Design the rotating top of an outrunner motor for a spraying drone, which joins magnet ring, shaft and propeller hub at up to 4000 rpm, with 150 N of lift and 6 N m at peak; 2,000 a year. With z = 0 at the hub's seat and up positive, the hub is held by four M3 screws at (±10, ±4.7), a 12 mm shaft comes down through the middle with a 16 mm head on the seat, a 16.8 mm collar on the shaft meets the underside at z = −7, and the magnet ring, 110 mm outside and 106.4 inside, has its top edge at z = −11 and carries magnets on its inside from z = −14.5 down. Below, a fixed post 36 mm across reaches z = −8.5 and the windings reach z = −11.5; they need cooling air, and spray gets in.

Everything here turns about one axis and must run true, so the bell is turned from 6061-T6 and anodised.

The middle is a 34 mm boss, 7 mm thick, with room for the shaft's press fit and the M3 threads. At peak each screw carries 6 N m / (4 × 11 mm) = 136 N. The shaft's head lies on top of the boss, so lift pulls the bell against the head and not out of the press fit.

From the boss a disc only 2 mm thick runs out to the rim and clears the post by 1.5 mm. The rim ends in a spigot, 106.35 mm across and 3 mm long, that centres the magnet ring for bonding. The 6 N m puts about 0.1 MPa on that bond.

Eighteen slots, 2 mm high, are cut into the rim with a 20 mm disc. They break through just above the magnet ring and let air out past the windings. Tumbling takes off their sharp edges.

The part in CadQuery (millimetres):

```python
"""Rotor bell. The hub's seat, the brief's z = 0, is at z = 47 here; up is positive."""

import cadquery as cq

CORNERS = [(1, 1), (-1, 1), (-1, -1), (1, -1)]
MOTOR_D = 110
MOTOR_TOP = 42
SHAFT_D = 12
BELL_UNDER, BELL_BOSS, HUB_D, YOKE_TOP, YOKE_BORE = 40, 47, 34, 36, 106.4
BELL_UPPER = [(HUB_D / 2 - 0.4, BELL_BOSS), (HUB_D / 2, BELL_BOSS - 0.4), (HUB_D / 2, MOTOR_TOP), (MOTOR_D / 2 - 0.8, MOTOR_TOP), (MOTOR_D / 2, MOTOR_TOP - 0.8), (MOTOR_D / 2, YOKE_TOP)]
BELL_LOWER = [(YOKE_BORE / 2 - 0.4, 33), (YOKE_BORE / 2 - 0.025, 33.4), (YOKE_BORE / 2 - 0.025, YOKE_TOP)]
BELL_INSIDE = [(51.8, 33), (51.8, BELL_UNDER), (SHAFT_D / 2 - 0.015, BELL_UNDER), (SHAFT_D / 2 - 0.015, BELL_BOSS)]
VENTS, VENT_CUTTER, VENT_R, VENT_Z, VENT_H = 18, 20, 61.2, 37.2, 2
HUB_SCREWS = [(10 * i, 4.7 * j) for i, j in CORNERS]
HUB_TAP = 3

vents = (
    cq.Workplane("XY", origin=(0, 0, VENT_Z))
    .polarArray(VENT_R, 0, 360, VENTS)
    .circle(VENT_CUTTER / 2)
    .extrude(VENT_H)
)

bell = (
    cq.Workplane("XZ")
    .polyline([*BELL_UPPER, *BELL_LOWER[::-1], *BELL_INSIDE])
    .close()
    .revolve(360, (0, 0, 0), (0, 1, 0))
    .cut(vents)
    .faces(">Z")
    .workplane(origin=(0, 0, BELL_BOSS))
    .pushPoints(HUB_SCREWS)
    .hole(HUB_TAP)
)

result = bell
```
